A laser head has a spare camera port in the side of its aluminium lens block. When no camera is fitted, something must close the port against stray laser light and dust. The block's face is 56 by 50 mm, and flat but for its two 50 mm edges, which are rounded to a radius of 3 mm. From its centre, the port is a 16 mm hole 8 mm off along the 50 mm side, and four M3 threads stand at the corners of a 44 by 40 mm rectangle, the 44 along the 56 mm side. The part carries no load, but it rides on a fast wrist and shouldn't reach past the face's edges. 120 a year.

All this has to do is lie flat and stop light, so it is a plain plate of 1.9 mm 5052 aluminium: opaque, light on the wrist, and stiff enough to stay flat between four screws. It is laser-cut, tumbled and anodised black.

At 51 × 47 mm it stays 2.5 mm and 1.5 mm inside the block's edges. Its short sides lie 0.5 mm over the start of the block's rounding, where the gap is only 0.04 mm. The screw holes are 3.5 mm from its own edges, so a 5.5 mm M3 head sits fully on metal. They are 3.4 mm wide, to allow for the scatter of the threads.

The port lies off centre, but its rim is still 7.5 mm inside the nearest edge. That overlap of metal on metal serves as the light trap, without a gasket.

The part in CadQuery (millimetres):

```python
"""Port cover."""

import cadquery as cq

CLEAR = {3: 3.4, 4: 4.5, 5: 5.5, 6: 6.6, 8: 9, 10: 11, 12: 13.5, 16: 18}
HEAD = 56
LENS_BLOCK_L = 50
HEAD_SHEET = 1.9


def four(length, width, x=0, y=0):
    return [(x + i * length / 2, y + j * width / 2) for i, j in ((-1, -1), (1, -1), (1, 1), (-1, 1))]


def plate(length, width, thickness, r=2, at=(0, 0)):
    """A flat plate on z = 0."""
    blank = cq.Workplane("XY").center(*at).rect(length, width).extrude(thickness)
    return blank.edges("|Z").fillet(r) if r else blank


cover = (
    plate(HEAD - 5, LENS_BLOCK_L - 3, HEAD_SHEET)
    .faces(">Z")
    .workplane(origin=(0, 0, HEAD_SHEET))
    .pushPoints(four(44, 40))
    .hole(CLEAR[3])
)

result = cover
```
